Heights from the bottle's rim.
- Joins funnel to bottle airtight, leads vacuum out, latches into a stand.
- Bottle: GL45 thread, −2 to −12; neck ring at −21.5. Foam ring 45.8 x 33 x 1.5 on the rim, squeezed to 1 mm.
- Polystyrene funnel: rests at +23.5. Spigot 22.5 mm at +11.3, widening 1.5° a side to +15.5. Four hooks, 24.8 mm across, tops at +21, at ±7 mm, front and back. Four keys on the centrelines, 1.4 mm thick, to +16.5.
- Port, rearward at +6.5: taper 7.6 mm at its tip, 36.7 mm from the axis, 1.7° a side, 12 mm long; holds a 5 x 8 filter plug. Connector hooks on 9 mm from tip.
- Stand arms: 37.5 mm channel, floor +9.3, slotted 30 mm; outer faces 52 mm apart, notches +18. One-hand release, 15 N.
- 100 kPa, 1 N·m, 1.35 N·m tilting the funnel. 500,000 yearly, single use.

Lips and latch must bend while the seal yields to a hard spigot, so the material is HDPE, injection moulded on an unscrewing core.

The sealing land is 0.25 mm tighter than the spigot. Above it the bore opens to 24 mm, and four slots, 8 mm deep, take the keys and leave four spring lips. A window in each lip holds a hook. The slots flare to 4 mm at the top, so the keys find them.

A 37 mm flange rides in the stand's channel. Each latch tab hangs on a curved web 1.6 mm thick. Turned by 9°, its tooth moves from 24.9 to 27.4 mm off centre and clears the arm at 26 mm. The tooth is ramped toward the stand and square behind. A harder pinch is stopped only at 22°, where the tab's foot lands on the skirt, and can bend the web for good.

The port's 4.8 mm bore grips the plug against a 4 mm throat. Tabs, windows and port draw front to back, with 0.6° of draft on the tabs.

The part in CadQuery (millimetres):

```python
"""Collar; heights from its lower edge, 20 mm below the bottle's rim."""

import cadquery as cq
from math import radians, tan

thread_d, thread_pitch = 45, 4
thread_lead = 2
thread_turns = 2
bottle_h = 111.5
thread_top = bottle_h - thread_lead
gasket_t = 1.5
gasket_squeeze = 0.5
collar_wall, slide_draft = 1.5, 0.6
skirt_r, skirt_top_r, skirt_h, deck_rise = 24.7, 24.1, 22.3, 0.6
mouth_r, mouth_lead, ceiling = 22.9, 0.7, 21
socket_r, collar_h = 12, 43.5
seal_r, seal_z, seal_l, seal_taper = 11.1, 30.5, 3.5, 1.5
slot_h, slot_mouth = 8, 4
window_x = 7
window_w = 5
window_z = 41.2
window_h = 3
flange_w, flange_z, flange_t, rail_w, rail_h = 37, 30.5, 1.9, 1.7, 1.2
pad_w, pad_z, pad_sill, pad_rib, pad_rib_z, pad_corner = 26, 19, 22.2, 1.6, 27, 2
web_x, web_z, web_r, web_t = 21.5, 22.2, 8, 1.6
tab_w, tab_t = 21, 2.3
tab_lean, tab_corner = 12, 3
tab_top, tab_knee, tab_foot = (29, 40.5), (30.5, 26), (35, 3)  # outer face, (x, z)
tab_panel, tab_lip = 0.4, 3.5
tooth_x, tooth_z, tooth_l, tooth_w = 24.9, 38, 6, 2
port_z, port_boss, port_l = 26.5, 9, 12
port_d, port_taper, port_throat = 7.6, 1.7, 4
catch, catch_at, catch_w = 0.25, 9, 2.5  # groove round the port, from its tip
collar_z = bottle_h + gasket_t - gasket_squeeze - ceiling
thread_start = thread_top - collar_z - thread_turns * thread_pitch
port_y = skirt_r + port_l
plug_d, plug_l, plug_y, plug_press = 5, 8, 15, 0.2
plug_ribs, plug_rib_w, plug_rib_h = 4, 0.8, 0.2
plug_seat_r = (plug_d - plug_press) / 2
keys = 4
key_t = 1.4
key_point = 1.5
key_play = 0.25
hub_r = socket_r + collar_wall + 0.5


def slope(degrees):
    return tan(radians(degrees))


def drafted(profile, length, draft=slide_draft):
    """The profile extruded along its plane's normal, narrowing all round and keeping its corners sharp."""
    wire = profile.val()
    end = wire.offset2D(-length * slope(draft), "intersection")[0]
    return cq.Workplane(obj=cq.Solid.makeLoft([wire, end.translate(profile.plane.zDir * length)]))


def threaded_mouth():
    """Half section of the collar's mouth: lead-in, plain guide, GL45 thread, gasket seat."""
    return [(0, 0), (mouth_r + mouth_lead, 0), (mouth_r, mouth_lead), (mouth_r - 0.2, thread_start - 0.5), (thread_d / 2, thread_start),
            (thread_d / 2, ceiling), (0, ceiling)]


def seal_radius(z):
    """The collar's sealing taper at this height."""
    return seal_r + (z - seal_z) * slope(seal_taper)


def collar_room():
    """The collar's inside: GL45 thread, gasket seat, the funnel's sealing taper and the wider socket above it."""
    seal_top = seal_z + seal_l
    socket = [(socket_r + 0.3, ceiling), (socket_r, seal_z - 1), (seal_r, seal_z), (seal_radius(seal_top), seal_top),
              (socket_r - 0.1, collar_h - slot_h - 0.3), (socket_r, collar_h - 1.2), (socket_r + 0.5, collar_h), (0, collar_h)]
    return cq.Workplane("XZ").polyline(threaded_mouth()[:-1] + socket).close().revolve(360, (0, 0), (0, 1))


def port_radius(length):
    """The port's taper at this length from its tip."""
    return port_d / 2 + length * slope(port_taper)


def port_bore():
    """The port's inside: lead-in, ribbed filter seat and throat."""
    bore = (
        cq.Workplane("XY", origin=(0, 0, port_z))
        .polyline([(0, port_y), (plug_d / 2 + 0.1, port_y), (plug_seat_r, plug_y + plug_l), (plug_seat_r, plug_y),
                   (port_throat / 2, plug_y), (port_throat / 2, seal_r), (0, seal_r)])
        .close()
        .revolve(360, (0, 0), (0, 1))
    )
    # the ribs bite into the filter's inner half; its outer half seals on the plain bore
    rib = cq.Workplane(obj=cq.Solid.makeCone(
        plug_rib_w / 2, plug_rib_w / 2 - plug_rib_h / 2, plug_l / 2,
        cq.Vector(plug_seat_r + plug_rib_w / 2 - plug_rib_h, plug_y, port_z), cq.Vector(0, 1, 0)))
    for i in range(plug_ribs):
        bore = bore.cut(rib.rotate((0, 0, port_z), (0, 1, port_z), 45 + i * 360 / plug_ribs))
    return bore


def latch_tab():
    """The right tab on its curved web, with the tooth that catches in the stand's notches."""
    (top_x, top_z), (knee_x, knee_z), (foot_x, foot_z) = tab_top, tab_knee, tab_foot
    lip_x, lip_z = foot_x - tab_lip * (foot_x - knee_x) / (knee_z - foot_z), foot_z + tab_lip
    web = (
        cq.Workplane("XZ")
        .center(web_x, web_z + web_r)
        .circle(web_r + web_t)
        .circle(web_r)
        .extrude(1)
        .intersect(
            cq.Workplane("XZ")
            .center(web_x, 0)
            .rect(knee_x - tab_t / 2 - web_x, knee_z + tab_t, centered=False)
            .extrude(1)
        )
    )
    # the plate, with a sunk finger panel between lip and knee
    plate = (
        cq.Workplane("XZ")
        .polyline([(foot_x, foot_z - 1), (lip_x, lip_z), (lip_x - tab_panel, lip_z + tab_panel), (knee_x - tab_panel, knee_z - tab_panel),
                   tab_knee, (top_x, top_z + 1), (top_x - tab_t, top_z + 1), (knee_x - tab_t, knee_z), (foot_x - tab_t, foot_z - 1)])
        .close()
        .extrude(1)
    )
    tab = drafted(web.union(plate).faces(">Y").wires(), tab_w).mirror("XZ", union=True)
    # seen from the side it leans, foot forward; its ends are drafted from the parting
    up, down = (top_z - web_z) * slope(tab_lean), (foot_z - web_z) * slope(tab_lean)
    half, fall = tab_w / 2, tab_w * slope(slide_draft)
    side = (
        cq.Workplane("YZ")
        .polyline([(down - half, foot_z + fall), (0, foot_z), (down + half, foot_z + fall),
                   (up + half, top_z - fall), (0, top_z), (up - half, top_z - fall)])
        .close()
        .extrude(2 * foot_x)
        .edges("|X")
        .filter(lambda e: abs(e.Center().y) > 1)
        .fillet(tab_corner)
    )
    # the tooth is ramped toward the stand and square toward the user
    root = top_x - tab_t / 2
    tooth = (
        cq.Workplane("XY", origin=(0, 0, tooth_z - tooth_w / 2))
        .polyline([(root, 0), (root, tooth_l), (tooth_x, 1), (tooth_x, 0)])
        .close()
        .extrude(tooth_w)
    )
    return tab.intersect(side).union(tooth)


def neck_slots():
    """Slots with flared mouths take the funnel's keys, and split the neck above the seal into four lips."""
    half, root = (key_t + key_play) / 2, collar_h - slot_h
    slot = (
        cq.Workplane("YZ", origin=(-hub_r - 1, 0, 0))
        .polyline([(half - 0.05, root), (half + 0.05, collar_h - key_point), (slot_mouth / 2, collar_h),
                   (-slot_mouth / 2, collar_h), (-half - 0.05, collar_h - key_point), (-half + 0.05, root)])
        .close()
        .extrude(2 * (hub_r + 1))
        .edges("|X and <Z")
        .fillet(0.6)
    )
    return slot.union(slot.rotate((0, 0, 0), (0, 0, 1), 360 / keys))


tab, neck = latch_tab(), socket_r + collar_wall

# docking flange, with a rail under each edge
edge, rail = flange_w / 2, flange_w / 2 - rail_w
flange = drafted(
    cq.Workplane("XZ")
    .polyline([(-edge, flange_z - rail_h), (-rail, flange_z - rail_h), (-rail, flange_z), (rail, flange_z),
               (rail, flange_z - rail_h), (edge, flange_z - rail_h), (edge, flange_z + flange_t), (-edge, flange_z + flange_t)])
    .close(),
    skirt_r + 1,
).mirror("XZ", union=True)

# ribbed push pad in front
edge, inner, pad_top = pad_w / 2, pad_w / 2 - pad_rib, flange_z + flange_t / 2
pad = drafted(
    cq.Workplane("XZ")
    .moveTo(-edge + pad_corner, pad_z)
    .lineTo(edge - pad_corner, pad_z)
    .tangentArcPoint((edge, pad_z + pad_corner), relative=False)
    .lineTo(edge, pad_top)
    .lineTo(inner, pad_top)
    .lineTo(inner, pad_sill)
    .lineTo(-inner, pad_sill)
    .lineTo(-inner, pad_top)
    .lineTo(-edge, pad_top)
    .lineTo(-edge, pad_z + pad_corner)
    .tangentArcPoint((-edge + pad_corner, pad_z), relative=False)
    .close(),
    skirt_r + 1,
)
cross_rib = drafted(cq.Workplane("XZ").center(0, pad_rib_z).rect(pad_w - pad_rib, pad_rib), skirt_r + 1)

# boss of the vacuum port behind
boss = drafted(cq.Workplane("ZX").center(port_z, 0).rect(port_boss + collar_wall, port_boss), skirt_r + 1)

# skirt, deck and neck
skirt = (
    cq.Workplane("XZ")
    .polyline([(0, 0), (skirt_r, 0), (skirt_top_r, skirt_h), (neck + 0.3, skirt_h + deck_rise), (neck, collar_h), (0, collar_h)])
    .close()
    .revolve(360, (0, 0), (0, 1))
    .edges("%CIRCLE")
    .edges(cq.selectors.NearestToPointSelector((0, 0, skirt_h + deck_rise)))
    .fillet(collar_wall / 3)
)

# port: a taper, with a groove into which the connector snaps
groove_r, groove_end = port_radius(catch_at) - catch, catch_at + catch_w
side = [(0, 0), (port_d / 2 - 0.4, 0), (port_radius(0.6), 0.6), (port_radius(catch_at), catch_at), (groove_r, catch_at + catch),
        (groove_r + 0.02, groove_end - 1), (port_radius(groove_end), groove_end), (port_radius(port_l + 1), port_l + 1), (0, port_l + 1)]
port = (
    cq.Workplane("XY", origin=(0, 0, port_z))
    .polyline([(r, port_y - length) for r, length in side])
    .close()
    .revolve(360, (0, 0), (0, 1))
)

# a window in each lip takes one of the funnel's hooks
window = drafted(
    cq.Workplane("XZ")
    .center(window_x, window_z - window_h / 2)
    .rect(window_w - 2 * 0.4, window_h - 2 * 0.4)
    .offset2D(0.4),
    neck,
    -slide_draft,
).mirror("XZ", union=True)

collar = (
    flange.union(pad)
    .union(cross_rib)
    .union(boss)
    .intersect(cq.Workplane("XY").circle(skirt_r).extrude(collar_h))
    .union(skirt)
    .union(tab)
    .union(tab.mirror("YZ"))
    .union(port)
    .cut(port_bore())
    .cut(collar_room())
    .cut(neck_slots())
    .cut(window)
    .cut(window.mirror("YZ"))
)

result = collar
```
